A robot's elbow turns on two short axles, one from each side, which leave the middle free for cables. Datum: the arm's middle plane; distances outwards in mm.

- Arm lug: bore 40 from 47 to 71.5; outer face at 71.5 with six M6 threads, 14 deep, on a 64 circle.
- Shims, nominally 0.5, go on that face and set the bearings' preload.
- Taper roller bearing 25 × 47 × 15 from 22 to 37. Its inner ring must slide on by hand and is pushed inwards.
- Lip seal for a 40 shaft, from 39 to 43.
- A sealing cap closes the bearing's room inwards of 21. Fresh grease must enter between cap and bearing, from outside. Old grease leaves between bearing and seal, by a relief valve in the elbow casing that opens at 0.3 bar.
- Load: 9 kN radially at the bearing.
- 800 a year, two per robot.

Everything sits on one axis, so the stub is turned from C45 with journal, pilot and flange in one chucking. The journal and the seal's track on the pilot are then plunge-ground, as turning marks would let grease creep past the lip.

The journal is 15 mm long and 0.015 mm under 25, so the bearing's ring slides on. A 31 mm shoulder pushes that ring inwards; a thinner shim means more preload. Next comes a 40 mm pilot, 0.04 mm under size, which fills the lug's bore and also carries the seal's lip.

The load acts 7.5 mm from the shoulder: 9,000 × 7.5 / 1,530 mm³ = 44 MPa in the journal. At the lug's inner face the 40 mm section sees about 25.

The flange is 84 mm across and 8 thick, with six M6 screws sunk 3 mm. A 5 mm hole runs right through the axis, threaded M6 outside for a grease nipple. It opens at 22 mm, just behind the bearing, so grease must pass the rollers.

The part in CadQuery (millimetres):

```python
"""Elbow stub. Z = 0 is the flange's inner face, 72 from the arm's middle plane, and Z points outwards."""

import math
import cadquery as cq


def circle_of(count, pcd, start=0.0, centre=(0, 0)):
    """Evenly spaced points on a pitch circle."""
    angles = [math.radians(start + 360 * k / count) for k in range(count)]
    return [(centre[0] + pcd / 2 * math.cos(a), centre[1] + pcd / 2 * math.sin(a)) for a in angles]


LEAD = 0.5  # lead-in chamfer
SLIP = 0.04  # off a spigot that slides into its bore
SLIDE = 0.015  # off a journal: g6, so that a taper bearing's cone slides on by hand and can be preloaded
CLEAR = {3: 3.4, 4: 4.5, 5: 5.5, 6: 6.6, 8: 9.0, 10: 11.0, 12: 13.5, 16: 18.0}
FORK_Y = 72
STUB_D, STUB_T, STUB_PILOT = 84, 8, 40
STUB_SCREWS = circle_of(6, 64, 30)
ELBOW_BEARING, ELBOW_BEARING_Y = (25, 47, 15), 22  # 32005

STUB_SHOULDER, STUB_END = FORK_Y - ELBOW_BEARING_Y - ELBOW_BEARING[2], FORK_Y - ELBOW_BEARING_Y

journal_r = (ELBOW_BEARING[0] - SLIDE) / 2
shoulder_r = 31 / 2
pilot_r = (STUB_PILOT - SLIP) / 2
flange_r = STUB_D / 2

# (radius, height), with every outside corner chamfered
outside = [
    (0, -STUB_END),
    (journal_r - LEAD, -STUB_END),
    (journal_r, -STUB_END + LEAD),
    (journal_r, -STUB_SHOULDER),
    (shoulder_r - LEAD, -STUB_SHOULDER),
    (shoulder_r, -STUB_SHOULDER + LEAD),
    (shoulder_r, 1.5 - STUB_SHOULDER),
    (pilot_r - LEAD, 1.5 - STUB_SHOULDER),
    (pilot_r, 1.5 - STUB_SHOULDER + LEAD),
    (pilot_r, 0),
    (flange_r - LEAD, 0),
    (flange_r, LEAD),
    (flange_r, STUB_T - LEAD),
    (flange_r - LEAD, STUB_T),
    (0, STUB_T),
]

stub = cq.Workplane("XZ").polyline(outside).close().revolve(360, (0, 0, 0), (0, 1, 0))

# screw holes
stub = (
    stub.faces(">Z").workplane(origin=(0, 0, STUB_T))
    .pushPoints(STUB_SCREWS)
    .cboreHole(CLEAR[6], 11, 3)
)

# grease nipple
stub = stub.faces(">Z").workplane(origin=(0, 0, STUB_T)).hole(6, 9)

# grease way
stub = stub.faces(">Z").workplane(origin=(0, 0, STUB_T)).hole(5, STUB_T + STUB_END + 1)

result = stub
```
